A robot's upper arm swings between two cheeks. A reducer drives and locates it on one side. This part supports it on the other, fixed to the cheek.

Datum: the cheek's outer face, measured inward on the swing axis.

- Cheek: 19.5 mm thick, bore 108 mm, six M5 threads on a 118 mm circle, two of them level with the axis.
- Bearing in the upper arm: 90 x 115 x 13 mm, from 22 to 35 mm deep. Its inner ring runs on this part, which must not locate it lengthwise.
- The arm's motor brake, 54 mm across, stands inside and swings with the arm. Five motor leads of 6 to 7 mm pass round it and need room to move.
- A side cover's top screw, M4, goes into this part 59 mm above the axis.
- Side load from the arm's peak turning: 1.5 kN.
- 120 a year.

Everything here is round and concentric, so the hub is turned from 6061 in two chuckings and drilled in a jig.

The bore is 82 mm. That leaves 14 mm round the brake for the leads, and still 4 mm of wall inside the bearing. At 1.5 kN on a 9 mm lever, that tube sees 0.6 N/mm² in bending and 2.8 N/mm² in shear, which is little for 6061. Toward the outside the bore opens at 45° to about 98 mm, so that the leads can turn out under the cover. The moving leads would chafe on sharp edges, so both ends of the bore, and the edge where it starts to open, are rounded to a 1 mm radius.

The bearing seat is 0.04 mm under 90 mm and slides in the ring. Its shoulder stops 0.5 mm short of the bearing, so the reducer alone sets the arm's place. The shoulder is 97 mm across and touches only the inner ring if it ever meets it.

A pilot 0.12 mm under 108 mm centres the hub in the cheek. The flange, 127 x 6 mm, takes six M5 screws and holds the M4 thread between two of them.

The part in build123d (millimetres):

```python
"""The hub of the arm's swing axis, J2. Z = 0 is the cheek's outer face and +Z points outward, so the brief's depths are negative here; -Y is up."""

import math
from collections import namedtuple
from build123d import *

SHOULDER = 330
CHEEK_IN = 60.5
CHEEK_OUT = 80
ARM_HALF = 58
Hub = namedtuple("Hub", "flange_d flange_t circle screws screw pilot_d pilot_l gap bearing bore zero pin")
J2_HUB = Hub(127, 6, 118, 6, 5, 108, CHEEK_OUT - CHEEK_IN, CHEEK_IN - ARM_HALF, (90, 115, 13), 82, (0, -59), 4)
BACK_STOCK = 1.5
CHEEK_TOP_SCREW = (0, SHOULDER + J2_HUB.circle / 2)
G_EIGHTH, C_MOUNT = 9.73, 25.4  # pipe thread G1/8; lens thread 1-32 UN


def hull(circles, inset=0.0):
    """The outline that a band takes round circles (x, y, radius), listed anticlockwise."""
    runs = []
    for (x0, y0, r0), (x1, y1, r1) in zip(circles, [*circles[1:], circles[0]]):
        out = math.atan2(y1 - y0, x1 - x0) - math.acos((r0 - r1) / math.hypot(x1 - x0, y1 - y0))
        runs.append(out)
    edges = []
    for k, (x, y, r) in enumerate(circles):
        come, go, (nx, ny, nr) = runs[k - 1], runs[k], circles[(k + 1) % len(circles)]
        on = lambda a, x=x, y=y, r=r: Vector(x + (r - inset) * math.cos(a), y + (r - inset) * math.sin(a))
        edges += [Edge.make_three_point_arc(on(come), on(come + (go - come) % math.tau / 2), on(go)), Edge.make_line(on(go), on(go, nx, ny, nr))]
    return Wire(edges)


def turned(profile, at=Location()):
    """A solid of revolution about Z through points (diameter, z)."""
    return Solid.revolve(Face(Wire.make_polygon([(d / 2, 0, z) for d, z in profile])), 360, Axis.Z).moved(at)


def ring(count, circle, start=0):
    return [(circle / 2 * math.cos(a), circle / 2 * math.sin(a)) for a in (math.radians(start + 360 * k / count) for k in range(count))]


def rod(d, z0, z1, at=Location()):
    return Solid.make_cylinder(d / 2, z1 - z0, Plane.XY.offset(z0)).moved(at)


def prism(circles, z0, z1, at=Location()):
    return Solid.extrude(Face(hull(circles)), (0, 0, z1 - z0)).moved(at * Pos(0, 0, z0))


def block(x0, x1, y0, y1, z0, z1):
    return Solid.make_box(x1 - x0, y1 - y0, z1 - z0, Plane((x0, y0, z0)))


PITCH = {3: 0.5, 4: 0.7, 5: 0.8, 6: 1, 8: 1.25, G_EIGHTH: 0.907, 10: 1.5, 12: 1, 16: 2, 17: 1, 20: 1.5, 22: 1.5, C_MOUNT: 0.794}
CLEARANCE = {3: 3.4, 4: 4.5, 5: 5.5, 6: 6.6, 8: 9, 10: 11}
TAP_DRILL = {3: 2.5, 4: 3.3, 5: 4.2, 6: 5, 8: 6.8, G_EIGHTH: 8.8, 10: 8.5, 16: 14}
POINT = math.tan(math.radians(20)) / 2  # of a 140 degree drill, for each mm of diameter
LEAD = 0.5
PLAY = 0.04
TIGHT = 0.02


def sliding(d):
    """A pilot that slides into a seat of that diameter; seats over 100 are milled, not bored, and want more play."""
    return d - (PLAY if d <= 100 else 3 * PLAY)


Facing = namedtuple("Facing", "at")
Seat = namedtuple("Seat", "at d depth above fit", defaults=(0, False))  # above: how far the metal rises over the frame
Pocket = namedtuple("Pocket", "at outline depth above", defaults=(0,))
Holes = namedtuple("Holes", "at points d depth above", defaults=(0,))
Tapped = namedtuple("Tapped", "at points d depth above", defaults=(0,))
Reamed = namedtuple("Reamed", "at points d depth above beyond", defaults=(0, 0.6))  # beyond: how much deeper the drill goes
BackFace = namedtuple("BackFace", "at d depth bore")  # the far side of a wall of that depth, faced through its bore
FaceGroove = namedtuple("FaceGroove", "at bore d depth")
DowelSlot = namedtuple("DowelSlot", "at width depth")  # along the frame's X
SLOT_RUN = 1  # between the centres of its round ends


def slot_outline(cut):
    return [(x, 0, cut.width / 2) for x in (SLOT_RUN / 2, -SLOT_RUN / 2)]


def drilled_depth(cut):
    """How deep the drill's full diameter goes."""
    return cut.depth + (2 * PITCH[cut.d] if isinstance(cut, Tapped) else cut.beyond if isinstance(cut, Reamed) else 0)


def drill_size(cut):
    return TAP_DRILL[cut.d] if isinstance(cut, Tapped) else round(cut.d - 0.2, 1) if isinstance(cut, Reamed) else cut.d


def cutters(cut):
    """What a feature takes away."""
    if isinstance(cut, Facing):
        return [block(-400, 400, -400, 400, 0, 20).moved(cut.at)]
    if isinstance(cut, Pocket):
        return [prism(cut.outline, -cut.depth, cut.above + 0.01, cut.at)]
    if isinstance(cut, DowelSlot):
        return [prism(slot_outline(cut), -cut.depth, 0.01, cut.at)]
    if isinstance(cut, BackFace):
        return [rod(cut.d, -cut.depth - 2 * BACK_STOCK, -cut.depth, cut.at)]
    if isinstance(cut, FaceGroove):
        return [turned([(cut.bore, 0), (cut.bore, -cut.depth), (cut.d, -cut.depth), (cut.d, 0)], cut.at)]
    if isinstance(cut, Seat):
        mouth = [(cut.d, -LEAD), (cut.d + 2 * LEAD, 0), (0, 0)] if cut.fit and not cut.above else [(cut.d, cut.above), (0, cut.above)]
        return [turned([(0, -cut.depth), (cut.d, -cut.depth), *mouth], cut.at)]
    core, deep = drill_size(cut), drilled_depth(cut)
    step = [(core, -cut.depth), (cut.d, -cut.depth)] if core != cut.d else []
    hole = turned(dict.fromkeys([(0, -deep - POINT * core), (core, -deep), *step, (cut.d, cut.above), (0, cut.above)]))
    return [hole.moved(cut.at * Pos(p)) for p in cut.points]


def machine(cuts):
    """Cuts the features into the part that is being built: faces first, then seats and pockets, then holes."""
    for kinds in ((Facing,), (Seat, Pocket, DowelSlot, BackFace, FaceGroove), (Holes, Tapped, Reamed)):
        if tools := [tool for cut in cuts if isinstance(cut, kinds) for tool in cutters(cut)]:
            add(tools, mode=Mode.SUBTRACT)


def hub_holes(hub):
    return ring(hub.screws, hub.circle, 45 if hub.screws == 4 else 0)


def hub_profile(hub):
    """Diameters and levels from the flange's outer face down the outside, and back up the bore."""
    fit, float_room = (-PLAY, 0.5) if hub is J2_HUB else (min(TIGHT, hub.bearing[0] / 2000), 0)
    pilot, spigot, width = sliding(hub.pilot_d), hub.bearing[0] + fit, hub.bearing[2]
    shoulder, end = float_room - hub.pilot_l - hub.gap, -hub.pilot_l - hub.gap - width
    collar = round(spigot + (hub.bearing[1] - spigot) * 0.3)
    outside = [(hub.flange_d, hub.flange_t), (hub.flange_d, 0), (pilot, 0), (pilot, LEAD - hub.pilot_l), (pilot - 2 * LEAD, -hub.pilot_l), (collar, -hub.pilot_l), (collar, shoulder), (spigot, shoulder), (spigot, end + LEAD), (spigot - 2 * LEAD, end)]
    mouth = min(pilot - 10, hub.bore + 16)
    return outside, [(hub.bore, end), (hub.bore, -hub.pilot_l + 4), (mouth, -hub.pilot_l + 4 + (mouth - hub.bore) / 2), (mouth, hub.flange_t)]


def flange_cuts(hub):
    face = Pos(0, 0, hub.flange_t)
    return [Holes(face, hub_holes(hub), CLEARANCE[hub.screw], hub.flange_t + 1)]


def gauge_way(hub):
    return Holes(Pos(0, 0, hub.flange_t), [hub.zero], CLEARANCE[hub.pin], hub.flange_t + 1)


def hub_cuts(hub):
    top = CHEEK_TOP_SCREW[1] - SHOULDER
    return [*flange_cuts(hub), Tapped(Pos(0, 0, hub.flange_t), [(0, -top)], 4, 7.5) if hub is J2_HUB else gauge_way(hub)]


hub = J2_HUB

outside, inside = hub_profile(hub)
with BuildPart() as part:
    add(turned(outside + inside))
    rims = [inside[0], inside[1], inside[3]]  # both ends of the bore and the start of its cone: round, for the moving leads
    fillet(part.edges().filter_by(GeomType.CIRCLE).filter_by(lambda edge: any(math.hypot(2 * edge.radius - d, edge.center().Z - z) < 0.01 for d, z in rims)), 1)
    machine(hub_cuts(hub))

result = part.part
```
